Along the left flank of a painted wall cupboard, the front cornice has to be carried back to the wall, 250 mm behind the front face. Taking the flank's upper front corner as datum, the front cornice arrives there with this profile: 28 mm proud down to 13 mm below the top, 25 mm to 21, a hollow of 30 mm radius to 14 mm proud at 44, level to 56, then 11 mm proud to its lower edge at 65. Behind it lie the 20 mm edge of the front frame and then a pine side 20 mm thick and 230 mm deep with upright grain, whose depth changes by about 1.1% between winter and summer; 60 are needed a year, and they carry no load.

The profile and the 45 degree mitre follow from the front cornice. The real question is how to fix a moulding that keeps its length to a side that doesn't: 230 × 1.1% = 2.5 mm a year.

I run the moulding in pine with the grain along its length, 278 mm to the mitre's long point. Glue goes only on the mitre and the front frame's edge, where nothing slides. Behind that, two thin brads hold it against the side, 70 and 200 mm from the front. At the rear one the side moves 180 × 1.1% = 2 mm, and a 1.6 mm wire can bend with that where a glue line would crack.

The rear end is wrong as drawn. It lies flush with the back of the case, so when the side shrinks the moulding stands up to 2.5 mm out behind it, pushes against the wall and strains the glued mitre. Before it is made, the rear end must be cut 3 mm shorter, to 247 mm from the front face, which leaves 275 mm to the mitre's long point.

The brads sit 50 mm below the top, on the level part of the profile. There the moulding is only 14 mm thick, so a 30 mm brad still reaches well into the side. Pilot holes of 1.3 mm keep it from splitting.

The model, in CadQuery:

```python
"""Cornice return left."""

import math
import cadquery as cq

HEIGHT = 649
DEPTH = 250
FASCIA, FILLET, COVE, BAND = (13, 28), (21, 25), (56, 14), (65, 11)  # each member's lower edge below the top, and its projection
COVE_R = 30
BRAD_YS = (70, 200)
BRAD_ZS = (40, HEIGHT - 50)
BRAD_PILOT = 1.3


def cove_run(radius, rise):
    return math.sqrt(rise * (2 * radius - rise))


def cornice_section(plane):
    """Height below the top, and projection."""
    fascia, fillet_, cove, band = (-d for d, _ in (FASCIA, FILLET, COVE, BAND))
    run = cove_run(COVE_R, FILLET[1] - COVE[1])
    hollow = (fillet_ - run, COVE[1])
    half = math.asin(run / COVE_R) / 2
    middle = (hollow[0] + COVE_R * math.sin(half), COVE[1] + COVE_R * (1 - math.cos(half)))
    return (
        plane.moveTo(*hollow)
        .lineTo(cove, COVE[1])
        .lineTo(cove, BAND[1])
        .lineTo(band, BAND[1])
        .lineTo(band, 0)
        .lineTo(0, 0)
        .lineTo(0, FASCIA[1])
        .lineTo(fascia, FASCIA[1])
        .lineTo(fascia, FILLET[1])
        .lineTo(fillet_, FILLET[1])
        .threePointArc(middle, hollow)
        .close()
    )


brad_y = BRAD_ZS[1] - HEIGHT

moulding = cornice_section(cq.Workplane("YZ", origin=(-DEPTH, 0, 0))).extrude(DEPTH + BAND[0])

# The mitre round the corner at x = 0
mitre = (
    cq.Workplane("XZ")
    .polyline([(0, 0), (BAND[0], 0), (BAND[0], BAND[0])])
    .close()
    .extrude(BAND[0])
)

brads = (
    cq.Workplane("XY")
    .pushPoints([(-x, brad_y) for x in BRAD_YS])
    .circle(BRAD_PILOT / 2)
    .extrude(FASCIA[1])
)

result = moulding.cut(mitre).cut(brads)
```
